Needed: the strip that wipes the glass behind a cleaning robot's brush. Describe it in its working shape, as the glass holds it. Heights are from its row of screws.
- It is clamped between two flat metal faces that end 8 mm below the row.
- Eight M4 screws pass through it, 168 mm apart, symmetrical about the middle.
- Above, a metal shelf limits it to 12 mm over the row.
- The glass lies 34 mm below the row. The clamp leans 8° from upright, with its lower edge backward.
- The robot mostly drives forward, so the lip must trail backward.
- It should touch along its whole length with a light pressure, about 20 N per metre, and follow small steps between panels.
- The brush ahead is 1,140 mm long. The head's end plates limit the strip to 1,214 mm.
- Full sun, water, grit. It wears and is replaced on site. 200 a year, plus spares.

Sun and water favour silicone, which stays soft where many rubbers harden. I take 3 mm sheet of 70 Shore A and laser-cut a plain flat strip, so a spare needs no mould and ships flat.

The strip is about 58 mm wide. It reaches 10 mm above the screws, just short of the shelf, and about 40 mm below the clamp. The glass is only 26 mm below the clamp, so the lip has to fold backward, by 58° round a radius of 22 mm. That reserve lets it follow steps without losing touch. I estimate a pressure of 19 N per metre, which is still to be tested.

It uses the full 1,214 mm between the outer faces of the end plates, 37 mm more than the brush at each end, so the water at the brush's ends is wiped too. The eight holes are 4.5 mm for the M4 screws.

The model, in build123d:

```python
"""Wiper blade. A flat strip of 70 Shore A that would hang 13 mm below the glass if it were free. It is drawn as the glass bends it, where it presses with an estimated 19 N a metre.

x points backward and z up along the clamp, so the glass lies at 8° to x. The origin is 34 mm above the row of screws and 10.5 mm behind the strip's front face.
"""

from math import atan2, cos, degrees, pi, radians, sin
from build123d import *

CUT = Mode.SUBTRACT
CLEAR = {3: 3.4, 4: 4.5, 5: 5.5, 6: 6.6, 8: 9}


def polar(radius, angle, centre=(0, 0)):
    return centre[0] + radius * cos(radians(angle)), centre[1] + radius * sin(radians(angle))


def grid(xs, ys):
    return [(x, y) for x in xs for y in ys]


def both(size, centre=0):
    return centre - size, centre + size


HEAD_Y = 597
END_T = 10
WIPER_U = -10.5
WIPER_T = 3
WIPER_ROW = -34
STRIP_H = 16
WIPER_KNEE, WIPER_SWEEP, WIPER_LIP, WIPER_R = -56.7, 58, 29, 22  # as the glass bends it
WIPER_SCREWS = [168 * (k - 3.5) for k in range(8)]


def outline(points, plane=Plane.XY):
    """A sketch through (x, y) or (x, y, corner radius)."""
    with BuildSketch(plane) as sketch:
        turn = sum(a[0] * b[1] - a[1] * b[0] for a, b in zip(points, points[1:] + points[:1]))
        Polygon(*[p[:2] for p in (points if turn > 0 else points[::-1])], align=None)
        for p in points:
            if len(p) == 3:
                fillet(sketch.vertices().sort_by_distance((p[0], p[1], 0))[0], p[2])
    return sketch.sketch


def folded(line, thickness, radius):
    """The section of a bent sheet that lies to the left of a line."""
    ways = [atan2(b[1] - a[1], b[0] - a[0]) for a, b in zip(line, line[1:])]
    near, far = [], []
    for point, before, after in zip(line, ways[:1] + ways, ways + ways[-1:]):
        turn = (after - before + pi) % (2 * pi) - pi
        across = polar(thickness / cos(turn / 2), degrees(before + turn / 2) + 90, point)
        near.append((*point, radius + thickness * (turn > 0)) if turn else point)
        far.append((*across, radius + thickness * (turn < 0)) if turn else across)
    return near + far[::-1]


def prism(points, start, end, plane=Plane.XY, mode=Mode.ADD):
    extrude(outline(points, plane.offset(start)), end - start, dir=plane.z_dir, mode=mode)


def rounds(d, start, end, at=((0, 0),), plane=Plane.XY, mode=Mode.ADD):
    with BuildSketch(plane.offset(start)) as sketch, Locations(*at):
        Circle(d / 2)
    extrude(sketch.sketch, end - start, mode=mode)


def holes(d, start, end, at=((0, 0),), plane=Plane.XY):
    rounds(d, start, end, at, plane, CUT)


knee = (WIPER_U, WIPER_KNEE)
with BuildPart() as blade:
    prism(folded([(WIPER_U, WIPER_ROW + STRIP_H / 2 + 2), knee, polar(WIPER_LIP, WIPER_SWEEP - 90, knee)], WIPER_T, WIPER_R), *both(HEAD_Y + END_T), Plane.XZ)
    holes(CLEAR[4], WIPER_U, WIPER_U + WIPER_T, grid(WIPER_SCREWS, (WIPER_ROW,)), Plane.YZ)

result = blade.part
```
